The case of a steered gearbox, 500 a year, holds oil and carries a drive wheel's axle: 11 kN upward at the wheel's middle and 5.5 kN sideways at the floor, 115 mm lower. From the point where the axle crosses the upright steering axis (y back, z up), the wheel fills a radius of 115 mm to y = 37.5 but is hollow inside 172 mm diameter behind y = -11.5; two 68 mm bearing cups have their thick faces at y = 23.5 and 38, with an 85 mm seal before them and a 123 mm bevel gear behind, up to y = 100. An upright bearing cartridge needs a 55 mm bore at y = 75 and a seat at z = 127, a cover with eight M8 screws and two 8 mm dowels closes the top at z = 139, and all must stay within 175 mm of the steering axis and above z = -85. Under that cover a 123 mm spur gear at y = 75 meshes with a 33 mm motor pinion on the steering axis, whose end washer reaches down to z = 132. Four M5 screws on a 66 mm circle hold the cartridge, a lid with a 130 mm spigot and eight M6 screws on a 145 mm circle closes the back at y = 110, and a string guard with a 94 mm bore is pressed on round the seal's seat.

Everything that must line up, the axle's seats and the pinion's bore, lies in one casting. Grey iron suits it: it is stiff, and at 500 a year a pattern and one core cost less than milling a block. The mould parts at x = 0, with about a degree of draft each way.

A column from y = 42 to 107, 156 mm wide, passes 4.5 mm behind the wheel and carries the load up. From it a 100 mm snout enters the wheel's hollow as far as y = -8, which brings the outer bearing close to the load. The cups share one straight bore and stop on retaining rings in two grooves, so all seats are bored in line. A 130 mm opening at the back lets the bevel gear in. Two of the M8 threads go down into the column's rear corners, where the wheel load pulls on the joint. The lowest point is z = -80.

CAD program (FreeCAD, mm):

```python
"""Gear housing."""

import FreeCAD as App
import Part
from FreeCAD import Vector
from math import cos, radians, sin, sqrt, tan

WHEEL_D = 230
AXLE_Z = WHEEL_D / 2
JOINT_Z = 254  # face between gear housing and gear cover
PITCH = {3: 0.5, 4: 0.7, 5: 0.8, 6: 1, 8: 1.25, 10: 1.5, 12: 1.75}
TAP_DRILL = {3: 2.5, 4: 3.3, 5: 4.2, 6: 5, 8: 6.8, 10: 8.5, 12: 10.2}
LEAD_IN = 0.8  # chamfer at the mouth of a bore
DEBURR = 0.5  # chamfer on a cut edge that a hand meets
PIN_GRIP = 0.02  # dowel reamers are so much under or over size
GUARD_GRIP = 0.1
CUP_GRIP = 0.02


def polar(radius, angle):
    return radius * cos(radians(angle)), radius * sin(radians(angle))


def circle_of(radius, count, start=0):
    return [polar(radius, start + 360 * k / count) for k in range(count)]


def both_sides(*points):
    return [(side * x, y) for x, y in points for side in (1, -1)]


SPUR_M, MOTOR_TEETH, SPUR_TEETH = 1.5, 20, 80
SHAFT_Y = SPUR_M * (MOTOR_TEETH + SPUR_TEETH) / 2  # bevel pinion shaft behind the steering axis
CASE_HALF, CASE_REAR, CASE_CORNER, DRAFT = 78, 150, 48, 1
CHAMBER_R = 66
INPUT_ROOM_R = 22
FRONT_SCREWS = both_sides((37, -6), (65, 28))
REAR_SCREWS = both_sides((52, 130))
COLUMN_SCREWS = both_sides(polar(122, 55.5))
COLUMN_THREAD = 15
DOWELS, DOWEL_D = both_sides((48, 8)), 8
HOUSING_TOP, BELLY, SUMP = JOINT_Z - AXLE_Z, 122, 130
COLUMN_FRONT, COLUMN_REAR, COLUMN_EDGE, COLUMN_ROOT, COLUMN_CORNER = 42, 107, 5, 5.5, 25
BOTTOM_SLOPE = tan(radians(1.1 * DRAFT))
BELLY_PLAN = [(0, -50, -38), (CASE_HALF, 17, -6), (CASE_HALF, CASE_REAR + 2, -CASE_CORNER), (0, CASE_REAR + 4, -300),
              (-CASE_HALF, CASE_REAR + 2, -CASE_CORNER), (-CASE_HALF, 17, -6)]
FLUTE_Y, FLUTE_W, FLUTE_Z, FLUTE_DEPTH = 74, 20, (20, 118), 2.5
SNOUT_END, SNOUT_D, SNOUT_ROOT, GUARD_SEAT = -8, 100, 104, 94
PAD_D, PAD_FROM, PAD_Y = 160, 92, 110
ROOM_D, ROOM_FRONT, BOSS_D, BOSS_Y = 124, 54, 84, 58
GALLERY_X, GALLERY_Y, GALLERY_Z = (36, 64), (53, 87), 25
OPENING_D, OPENING_DEPTH = 130, 28  # machined past the bevel gear's rim
PAD_HOLE_R = 72.5
PAD_HOLES, PAD_THREAD = circle_of(PAD_HOLE_R, 8, 22.5), 11  # M6
AXLE_BEARING = (40, 68, 19, 14.5)
AXLE_CLIP = (68, 71, 2.5)
AXLE_SEAT = AXLE_BEARING[1] - CUP_GRIP
OUTER_CONE = 4.5
INNER_CONE = 57
AXLE_CUPS = (OUTER_CONE + AXLE_BEARING[2], INNER_CONE - AXLE_BEARING[2])
AXLE_SEAL, SEAL_FLOOR, SEAL_ROOM, SEAT_MOUTH = (70, 85, 8), 0.5, 78, 5.5
AXLE_CLIPS = (AXLE_CUPS[0], AXLE_CUPS[1] - AXLE_CLIP[2])
CLIP_GROOVE = AXLE_CLIP[2] + 0.1
CLIP_GROOVES = (AXLE_CLIPS[0] - 0.1, AXLE_CLIPS[1])
AXLE_BORE = [(0, SNOUT_END), (AXLE_SEAL[1] + 2 * LEAD_IN, SNOUT_END), (AXLE_SEAL[1], SNOUT_END + LEAD_IN), (AXLE_SEAL[1], SEAL_FLOOR), (SEAL_ROOM, SEAL_FLOOR), (SEAL_ROOM, SEAT_MOUTH),
             (AXLE_SEAT + 2 * LEAD_IN, SEAT_MOUTH), (AXLE_SEAT, SEAT_MOUTH + LEAD_IN), (AXLE_SEAT, BOSS_Y - LEAD_IN), (AXLE_SEAT + 2 * LEAD_IN, BOSS_Y), (0, BOSS_Y)]
CARTRIDGE_D = 55
CARTRIDGE_FOOT = 73
CARTRIDGE_SEAT = 127
CARTRIDGE_FLANGE = 76
SHAFT_HOLE = 44
CARTRIDGE_HOLE_R = 33
CARTRIDGE_THREAD = 10
CARTRIDGE_HOLES = circle_of(CARTRIDGE_HOLE_R, 4, 45)  # M5
SHAFT_BORE = [(0, ROOM_D / 2 - 6), (SHAFT_HOLE, ROOM_D / 2 - 6), (SHAFT_HOLE, CARTRIDGE_FOOT - 1), (CARTRIDGE_D, CARTRIDGE_FOOT - 1), (CARTRIDGE_D, CARTRIDGE_SEAT - LEAD_IN),
              (CARTRIDGE_D + 2 * LEAD_IN, CARTRIDGE_SEAT), (CARTRIDGE_FLANGE + 2, CARTRIDGE_SEAT), (CARTRIDGE_FLANGE + 2, SUMP), (0, SUMP)]

XZ = App.Placement(Vector(0, 0, 0), App.Rotation(Vector(1, 0, 0), 90))
YZ = App.Placement(Vector(0, 0, 0), App.Rotation(Vector(1, 1, 1), 120))


def placed(shape, placement):
    return shape.transformed(placement.toMatrix())


def path(points):
    """A closed outline as (start, middle of an arc or None, end) pieces, with its corners chamfered or rounded."""
    ends = []
    for before, here, after in zip(points[-1:] + points[:-1], points, points[1:] + points[:1]):
        p, size = Vector(*here[:2]), here[2] if len(here) > 2 else 0
        u, v = (Vector(*before[:2]) - p).normalize(), (Vector(*after[:2]) - p).normalize()
        half = u.getAngle(v) / 2
        back = size if size >= 0 else -size / tan(half)
        ends.append((p + u * back, p - (u + v).normalize() * (size * (1 / sin(half) - 1)) if size < 0 else None, p + v * back))
    pieces = [piece for corner, following in zip(ends, ends[1:] + ends[:1]) for piece in (corner, (corner[2], None, following[0]))]
    return [piece for piece in pieces if (piece[0] - piece[2]).Length > 1e-6]


def outline(points):
    return Part.Face(Part.Wire([Part.LineSegment(a, b).toShape() if middle is None else Part.Arc(a, middle, b).toShape() for a, middle, b in path(points)]))


def tapered(wire, height, taper):
    """A drafted prism on a wire in the XY plane."""
    end = wire.makeOffset2D(-abs(height) * tan(radians(taper)), join=2).Wires[0]
    return Part.makeLoft([wire, end.translated(Vector(0, 0, height))], True, True)


def radii(section):
    return [(d / 2, *rest) for d, *rest in section]


def turned(section):
    return placed(outline(radii(section)), XZ).revolve(Vector(0, 0, 0), Vector(0, 0, 1), 360)


def disc(d, low, high):
    return Part.makeCylinder(d / 2, high - low, Vector(0, 0, low))


def drill_depth(d, thread):
    return thread + 3 * PITCH[d]


def tapped(d, thread):
    """A blind tapped hole, down from z = 0."""
    core, deep = TAP_DRILL[d], drill_depth(d, thread)
    return turned([(0, 0), (d, 0), (d, -thread), (core, -thread), (core, -deep), (0, -deep - 0.18 * core)])


def along_y(y, x=0, z=0):
    """A frame whose z runs along +y."""
    return App.Placement(Vector(x, y, z), App.Rotation(Vector(1, 0, 0), -90))


def gear_chamber(z):
    """Plan of the room round the motor pinion and the spur gear."""
    blend = 6
    near, far = INPUT_ROOM_R + blend, CHAMBER_R + blend
    y = (near**2 - far**2 + SHAFT_Y**2) / (2 * SHAFT_Y)
    x = sqrt(near**2 - y**2)
    shaft = Vector(0, SHAFT_Y, 0)
    corners = []
    for side in (1, -1):
        centre = Vector(side * x, y, 0)
        a = centre * (INPUT_ROOM_R / near)
        b = shaft + (centre - shaft) * (CHAMBER_R / far)
        middle = centre + (a + b - centre * 2).normalize() * blend
        corners.append((a, middle, b))
    (a, a_b, b), (d, c_d, c) = corners
    plan = Part.Wire([
        Part.Arc(a, a_b, b).toShape(),
        Part.Arc(b, Vector(0, SHAFT_Y + CHAMBER_R, 0), c).toShape(),
        Part.Arc(c, c_d, d).toShape(),
        Part.Arc(d, Vector(0, -INPUT_ROOM_R, 0), a).toShape(),
    ])
    return Part.Face(plan).translated(Vector(0, 0, z))


def housing_body(top=HOUSING_TOP):
    """The gear housing's outside as cast; it is parted at x = 0 and drafted both ways."""
    reach = CASE_HALF + 1
    rise = reach * BOTTOM_SLOPE

    column = outline([(0, COLUMN_FRONT), (reach, COLUMN_FRONT + rise), (reach, COLUMN_REAR - rise), (0, COLUMN_REAR)])
    column = column.translated(Vector(0, 0, -PAD_D)).extrude(Vector(0, 0, 2 * PAD_D))
    side = outline([(0, -CASE_HALF), (CASE_HALF, CASE_HALF * (BOTTOM_SLOPE - 1), -COLUMN_CORNER), (CASE_HALF, SUMP), (0, SUMP)])
    column = column.common(placed(side, XZ).extrude(Vector(0, CASE_REAR, 0)))
    column = column.makeFillet(COLUMN_EDGE, [e for e in column.Edges if e.CenterOfMass.x > 1 and e.CenterOfMass.z < SUMP - 1 and e.BoundBox.YLength < 5])

    belly = outline([(0, BELLY), (reach, BELLY + rise), (reach, top + 20), (-reach, top + 20), (-reach, BELLY + rise)])
    belly = placed(belly, XZ).translated(Vector(0, -CASE_HALF, 0)).extrude(Vector(0, CASE_HALF + 2 * CASE_REAR, 0))
    belly = belly.common(outline(BELLY_PLAN).extrude(Vector(0, 0, top)))

    front, rear, under, flare = COLUMN_FRONT + 0.2, COLUMN_REAR - 0.2, BELLY + 0.2, COLUMN_ROOT + 1
    root = outline([(front, under - flare), (rear, under - flare), (rear, under, -COLUMN_ROOT), (rear + flare, under), (rear + flare, under + 4), (front - flare, under + 4), (front - flare, under),
                    (front, under, -COLUMN_ROOT)])
    root = tapered(root.OuterWire, CASE_HALF - COLUMN_EDGE - 1, 1.1 * DRAFT)
    roots = [placed(half, YZ) for half in (root, root.mirror(Vector(0, 0, 0), Vector(0, 0, 1)))]

    r = FLUTE_W / 2
    low, high = FLUTE_Z[0] + r, FLUTE_Z[1] - r
    a, b = Vector(FLUTE_Y + r, low, 0), Vector(FLUTE_Y + r, high, 0)
    c, d = Vector(FLUTE_Y - r, high, 0), Vector(FLUTE_Y - r, low, 0)
    flute = Part.Wire([
        Part.LineSegment(a, b).toShape(),
        Part.Arc(b, Vector(FLUTE_Y, FLUTE_Z[1], 0), c).toShape(),
        Part.LineSegment(c, d).toShape(),
        Part.Arc(d, Vector(FLUTE_Y, FLUTE_Z[0], 0), a).toShape(),
    ])
    flute = placed(tapered(flute, -FLUTE_DEPTH, 45), YZ).translated(Vector(CASE_HALF, 0, 0))
    column = column.cut(flute)
    columns = [column, column.mirror(Vector(0, 0, 0), Vector(1, 0, 0))]

    body = belly.fuse(columns + roots).removeSplitter()
    snout = turned([(0, 0), (SNOUT_D, 0), (SNOUT_ROOT, COLUMN_FRONT - 1, -5), (SNOUT_ROOT + 12, COLUMN_FRONT + 2), (0, COLUMN_FRONT + 2)])
    pad = turned([(0, PAD_FROM - 8), (PAD_D - 12, PAD_FROM - 8), (PAD_D, PAD_FROM), (PAD_D, PAD_Y), (0, PAD_Y)])
    return body.fuse([placed(snout, along_y(0)), placed(pad, along_y(0))]).removeSplitter()


def housing_room():
    """What the core leaves open: the bevel gear's room, two oil galleries and the spur gears' sump."""
    sump = gear_chamber(SUMP).extrude(Vector(0, 0, HOUSING_TOP - SUMP))
    sump = sump.makeFillet(3, [e for e in sump.Edges if abs(e.CenterOfMass.z - SUMP) < 0.01])
    room = turned([(0, BOSS_Y), (BOSS_D - 6, BOSS_Y), (BOSS_D, ROOM_FRONT, -3), (ROOM_D, ROOM_FRONT, -5), (ROOM_D, PAD_Y), (0, PAD_Y)])
    room = placed(room, along_y(0))
    gallery = outline([(GALLERY_X[0], GALLERY_Y[0] + 2, -10), (GALLERY_X[1], GALLERY_Y[0] + 2, -10), (GALLERY_X[1], GALLERY_Y[1], -10), (GALLERY_X[0], GALLERY_Y[1], -10)])
    gallery = gallery.translated(Vector(0, 0, GALLERY_Z)).extrude(Vector(0, 0, SUMP + 3 - GALLERY_Z))
    return room.fuse([gallery, gallery.mirror(Vector(0, 0, 0), Vector(1, 0, 0)), sump]).removeSplitter()


housing = housing_body()
housing = housing.makeChamfer(DEBURR, [e for e in housing.Edges if abs(e.CenterOfMass.z - HOUSING_TOP) < 0.01])
housing = housing.makeChamfer(DEBURR, [e for e in housing.Edges if isinstance(e.Curve, Part.Circle) and abs(e.Curve.Center.y - PAD_Y) < 0.01 and abs(e.Curve.Radius - PAD_D / 2) < 0.01])
guard_seat = turned([(0, SNOUT_END), (GUARD_SEAT + GUARD_GRIP, SNOUT_END, LEAD_IN), (GUARD_SEAT + GUARD_GRIP, 0), (0, 0)])
housing = housing.fuse(placed(guard_seat, along_y(0))).removeSplitter()
housing = housing.cut(housing_room())

for bore in [turned(AXLE_BORE), *[disc(AXLE_CLIP[1], y, y + CLIP_GROOVE) for y in CLIP_GROOVES]]:
    housing = housing.cut(placed(bore, along_y(0)))

housing = housing.cut(turned(SHAFT_BORE).translated(Vector(0, SHAFT_Y, 0)))
housing = housing.cut([tapped(5, CARTRIDGE_THREAD).translated(Vector(x, SHAFT_Y + y, CARTRIDGE_SEAT)) for x, y in CARTRIDGE_HOLES])

opening = turned([(0, 0), (OPENING_D + 2 * LEAD_IN, 0), (OPENING_D, -LEAD_IN), (OPENING_D, -OPENING_DEPTH), (0, -OPENING_DEPTH)])
housing = housing.cut(placed(opening, along_y(PAD_Y)))
housing = housing.cut([placed(tapped(6, PAD_THREAD), along_y(PAD_Y, x, z)) for x, z in PAD_HOLES])

holes = []
for places, d in ((FRONT_SCREWS + REAR_SCREWS, 8), (DOWELS, DOWEL_D - PIN_GRIP)):
    for x, y in places:
        holes.append(Part.makeCylinder(d / 2, HOUSING_TOP - BELLY + 1, Vector(x, y, BELLY - 1)))
for x, y in COLUMN_SCREWS:
    holes.append(tapped(8, COLUMN_THREAD).translated(Vector(x, y, HOUSING_TOP)))
housing = housing.cut(holes)

result = housing
Part.show(result)
```
